Background: a faucet's lever rocks a steel stem, and the stem's tip slides a ceramic disc. This part passes the movement on. Datum: the disc's upper face and centre; x is the sliding direction.

- The disc is 25 mm across, with two holes at (0, ±8), 3.2 mm wide and 2.8 mm deep.
- The stem's tip is 4.5 mm round and 9 mm wide along y. Its centre stays 2.5 to 2.7 mm above the disc and moves 4.4 mm in all.
- A holder lies 3.5 mm above the disc. Its slot is 9.3 mm wide and 14.5 mm long up to 6.3 mm. When the holder turns, the disc must turn with it.
- Seals below press the stack against the holder with up to about 190 N.
- Sliding takes 60 N. If scale seizes the disc, the stem can push with 300 N.
- Greased; up to 70 °C.

Sliding under load, with a rare hard shove, points to glass-filled nylon: it is tougher than the stiffer heat-resistant plastics. It is moulded, and everything draws along one axis.

A 24 mm plate, 3.5 mm thick, fills the gap between disc and holder and spreads the seals' thrust over a wide face. Two 3 mm pegs drive the disc. Seized, each takes 150 N; with half the peg's length as the lever, 150 × 1.25 / 2.65 = 71 MPa at the root.

The stem's tip works in a slot 4.7 mm wide at the top, narrowing slightly for draft, so there is little lost motion. Its contact lies within the plate's thickness, close to the disc.

Two ribs, 9 mm wide, rise 2.5 mm into the holder's slot. They guide the slide and turn the disc with the holder. Together they span 9.2 mm, which leaves room for the 4.4 mm of travel.

The model, in CadQuery:

```python
"""Carrier. The disc's upper face, the brief's datum, lies at z = 38 here."""

import cadquery as cq

SLIP = 0.1  # play a side between moulded pieces
PEG_D = 3
PEG_L = 2.5
CARRIER_Z = 38
HOLDER_Z = 41.5
HOLDER_D = 24
DRIVE_PEGS = [(0, 8), (0, -8)]
STEM_W = 9
TIP_D = 4.5
RIB_T = 2.3

gap = TIP_D + SLIP
top = HOLDER_Z + PEG_L

disc = (
    cq.Workplane("XZ")
    .polyline(
        [
            (0, CARRIER_Z),
            (HOLDER_D / 2, CARRIER_Z),
            (HOLDER_D / 2 - 0.1, HOLDER_Z),
            (0, HOLDER_Z),
        ]
    )
    .close()
    .revolve(360, (0, 0), (0, 1))
)
ribs = cq.Workplane("XY", origin=(0, 0, HOLDER_Z)).box(
    gap + 2 * RIB_T, STEM_W, PEG_L, centered=(True, True, False)
)
slot = (
    cq.Workplane(cq.Plane((0, 0, top), (1, 0, 0), (0, 0, -1)))
    .placeSketch(cq.Sketch().rect(gap + SLIP, STEM_W + 2.6).vertices().fillet(1.2))
    .extrude(top - CARRIER_Z, taper=0.6)
)
pegs = (
    cq.Workplane("XY", origin=(0, 0, CARRIER_Z - PEG_L))
    .pushPoints(DRIVE_PEGS)
    .circle(PEG_D / 2)
    .extrude(PEG_L)
)

result = disc.union(ribs).cut(slot).union(pegs)
```
